This open-topped box keeps a pool robot's drives, battery and pump motor dry at 2.5 m (25 kPa). Datum: x from the middle plane, y rearward from the roller axis, z up from the pool floor. Both sides mirror.

- Gearmotors along x, axis y 39, z 126, from x 4 to 76, 37 mm across. Their 36 mm tails need support at x 18. Their brackets' feet lie at z 111.5, screwed at x 87, y 43.5 and 53.2. Peak torque 2 N m.
- Output shafts, 8 mm, at y 32, z 126. From x 112.5 outward: bearing 22 x 7, shim 1, two seals 22 x 6, then a 21.9 mm pilot, to x 138.
- Battery 93 x 68 x 35, centre y 105, underside z 136. Its cradle is screwed at x 30, y 64 and 146, z 144.
- Pump motor, 36 mm across, y 164, down to z 138.
- Lid plane z 147. The lid follows your rim.

Keep 59.5 mm from the roller axis (z 54), and above z 127 behind y 65. Yearly: 20,000.

The contents make a T, with the drives across the front and battery and pump in the stem. I mould it in PC-ABS with 2.5 mm walls. The trough's lower front edge is bevelled to pass the roller.

Bearing, seals and pilot must share one axis. Two slides form the shaft noses with small cores, and each seat is then drilled and reamed to 22 H7 in a jig. The bearing stops against a shoulder.

The rim has a groove 3.8 mm wide and 2.3 deep for a 3 mm rubber cord, which the lid squeezes by 0.7 mm, or 23 %. Twenty screw bosses stand outside the groove, at most about 50 mm apart, so no screw hole opens into the dry room. Gussets tie them to the wall.

Five ribs under the stem's flat floor stiffen it against 25 kPa and end at z 127.6. Inside, saddles carry the motor tails, and bosses take the brackets and the cradle.

The model, in CadQuery:

```python
"""Motor box."""

import math
import cadquery as cq

SIDES = (1, -1)  # left, right
DRAFT = 0.6
ROLLER_R = 54
DRIVE_Y, SEAM_Z = 32, 126
BOX_WALL = 2.5
BOX_Z = 147
MOTOR_OFFSET = 7
MOTOR_FACE_X = 76
MOTOR_Y = DRIVE_Y + MOTOR_OFFSET
MOTOR_FOOT_Z = 111.5
MOTOR_FOOT_SCREWS = [(MOTOR_FACE_X + 11, y) for y in (43.5, 53.2)]
TROUGH_X, TROUGH_HALF, TROUGH_Z = 110, 20, 106.5
STEM_X = 49
STEM_Y = 150
STEM_Z = 136
BEARING_X, NOSE_X = 112.5, 138
GROOVE = (1.5, 5.3)
GROOVE_DEPTH = 2.3
SCREW_OUT, BOX_BOSS = 8.4, 12
LID_SPOTS = [*((x, MOTOR_Y - TROUGH_HALF, -90) for x in (20, 64)), (TROUGH_X - 2.1, MOTOR_Y - TROUGH_HALF + 1.4, -50), (TROUGH_X, 50, 0),
             *((x, MOTOR_Y + TROUGH_HALF, 90) for x in (104, 68)), *((STEM_X, y, 0) for y in (102, 144)),
             *((STEM_X * math.cos(math.radians(a)), STEM_Y + STEM_X * math.sin(math.radians(a)), a) for a in (32, 64))]
LID_SCREWS = [(s * (x + SCREW_OUT * math.cos(math.radians(a))), y + SCREW_OUT * math.sin(math.radians(a))) for s in SIDES for x, y, a in LID_SPOTS]
PACK, PACK_Y = (93, 68, 35), 105
CRADLE_SCREWS = [(s * 30, PACK_Y + t * 41) for s in SIDES for t in SIDES]
CRADLE_FOOT_Z = 8
SADDLE_Z = 127
SMALL_PILOT = 2.3
SMALL_BOSS = 6.2


def tan(degrees):
    return math.tan(math.radians(degrees))


def post(points, d, root, tip):
    """Drafted bosses or pockets along z at the points: d across at the tip, wider at the root."""
    r = d / 2 + abs(tip - root) * tan(DRAFT)
    return cq.Workplane("XY", origin=(0, 0, root)).pushPoints(points).circle(r).extrude(tip - root, taper=DRAFT)


def pilot(points, d, mouth, end):
    """Cored holes for tapping screws at the points: d across at the mouth."""
    return post(points, d - 2 * abs(end - mouth) * tan(DRAFT), mouth, end)


def rib(points, length, thick, root, tip):
    """Drafted walls, long in x, at the points: their sizes hold at the tip."""
    more = 2 * abs(tip - root) * tan(DRAFT)
    return (
        cq.Workplane("XY", origin=(0, 0, root))
        .pushPoints(points)
        .rect(length + more, thick + more)
        .extrude(tip - root, taper=DRAFT)
    )


def box_plan(out):
    """The T of the box, that far outside its room: the drives lie across it, battery and pump in its stem."""
    front, back, end = MOTOR_Y - TROUGH_HALF - out, MOTOR_Y + TROUGH_HALF + out, STEM_Y + STEM_X + out
    half = [(TROUGH_X + out, front), (TROUGH_X + out, back), (STEM_X + out, back), (STEM_X + out, end)]
    corners = half + [(-x, y) for x, y in half[::-1]]
    return (
        cq.Sketch()
        .polygon(corners + corners[:1])
        .vertices("not (>X or <X or >Y)")
        .fillet(12 - out)
        .reset()
        .vertices(">X or <X")
        .fillet(6 + out)
        .reset()
        .vertices(">Y")
        .fillet(STEM_X - 1 + out)
        .reset()
    )


def box_block(out, depth):
    """The T from the rim down, narrowing with the draft."""
    low = box_plan(out - depth * tan(DRAFT)).moved(cq.Location((0, 0, -depth)))
    return cq.Workplane("XY", origin=(0, 0, BOX_Z)).placeSketch(box_plan(out), low).loft(ruled=True)


def box_section(out):
    """The box from the side: its trough is bevelled to clear the roller."""
    reach = math.hypot(MOTOR_Y, SEAM_Z - ROLLER_R)
    way_y, way_z = MOTOR_Y / reach, (SEAM_Z - ROLLER_R) / reach
    bevel, low, back = 19.4 + out, TROUGH_Z - out, MOTOR_Y + TROUGH_HALF - 0.2 + out
    nose = (5, SEAM_Z - (bevel - (MOTOR_Y - 5) * way_y) / way_z)
    heel = (MOTOR_Y - (bevel - (SEAM_Z - low) * way_z) / way_y, low)
    return [nose, heel, (back - 0.4, low), (back, STEM_Z - out)]


def box_body(out):
    section = box_section(out) + [(220, STEM_Z - out), (220, 160), (5, 160)]
    side = cq.Workplane("YZ").polyline(section).close().extrude(150, both=True)
    return box_block(out, 50).intersect(side)


def shaft_seat():
    """Drilled and reamed 22 H7 for a 608 bearing, a shim, two 8x22x6 seals and the 21.9 mm pilot."""
    return (
        cq.Workplane("XY", origin=(0, DRIVE_Y, SEAM_Z))
        .polyline([(TROUGH_X - 2, 0), (TROUGH_X - 2, 8.5), (BEARING_X - 1.5, 8.5), (BEARING_X, 11),
                   (NOSE_X - 1.2, 11), (NOSE_X, 11.6), (NOSE_X, 0)])
        .close()
        .revolve(360, (0, 0, 0), (1, 0, 0))
    )


feet = [(s * x, y) for s in SIDES for x, y in MOTOR_FOOT_SCREWS]
seat_room = shaft_seat().mirror("YZ", union=True)
rim = cq.Workplane("XY", origin=(0, 0, BOX_Z))
groove = (
    rim.placeSketch(box_plan(GROOVE[1])).extrude(-GROOVE_DEPTH)
    .cut(rim.placeSketch(box_plan(GROOVE[0])).extrude(-GROOVE_DEPTH))
)

# under the gearmotors' tails
saddles = rib([(s * 18, MOTOR_Y) for s in SIDES], 1.5, 2 * TROUGH_HALF + 2, TROUGH_Z - 1, SEAM_Z - 10).cut(
    cq.Workplane("YZ", origin=(0, MOTOR_Y, SEAM_Z)).circle(36.2 / 2).extrude(20, both=True)
)

room = (
    box_body(0)
    .cut(saddles)
    .cut(rib([(s * MOTOR_FOOT_SCREWS[0][0], MOTOR_Y) for s in SIDES], 1.6, 2 * TROUGH_HALF + 2, TROUGH_Z - 1, MOTOR_FOOT_Z))
    .cut(post(feet, SMALL_BOSS, TROUGH_Z - 1, MOTOR_FOOT_Z))
    .cut(rib([(s * (PACK[0] / 2 + 2), PACK_Y + t * 22) for s in SIDES for t in SIDES], 3.4, 1.5, STEM_Z - 1, BOX_Z - 1))
    .cut(post(CRADLE_SCREWS, SMALL_BOSS, STEM_Z - 1, STEM_Z + CRADLE_FOOT_Z))
)

gussets = [
    cq.Location((s * x, y, 0), (0, 0, 1), 90 + s * (a - 90)) * cq.Location((SCREW_OUT / 2 + 0.5, 0, 0))
    for s in SIDES for x, y, a in LID_SPOTS
]
nose_length = NOSE_X - (TROUGH_X - 4)
noses = (
    cq.Workplane("YZ", origin=(TROUGH_X - 4, DRIVE_Y, SEAM_Z))
    .circle(27 / 2 + nose_length * tan(DRAFT))
    .extrude(nose_length, taper=DRAFT)
    .mirror("YZ", union=True)
)

box = (
    box_body(BOX_WALL)
    .union(box_block(GROOVE[1] + 1.5, GROOVE_DEPTH + 2))
    .union(post(LID_SCREWS, SMALL_BOSS, BOX_Z, BOX_Z - BOX_BOSS))
    .union(rib(gussets, SCREW_OUT - 1, 1.7, BOX_Z, BOX_Z - BOX_BOSS))
    .union(post(feet, SMALL_BOSS, TROUGH_Z, MOTOR_FOOT_Z - 10.7))
    .union(noses)
    # against the water's pressure
    .union(rib([(0, y) for y in range(75, 160, 20)], 2 * STEM_X, 1.7, STEM_Z - 1, SADDLE_Z + 0.6))
    .cut(room)
    .cut(groove)
    .cut(pilot(LID_SCREWS, SMALL_PILOT, BOX_Z, BOX_Z - 11))
    .cut(pilot(feet, SMALL_PILOT, MOTOR_FOOT_Z, MOTOR_FOOT_Z - 8.5))
    .cut(pilot(CRADLE_SCREWS, SMALL_PILOT, STEM_Z + CRADLE_FOOT_Z, STEM_Z - 0.5))
    .cut(seat_room)
)

result = box
```
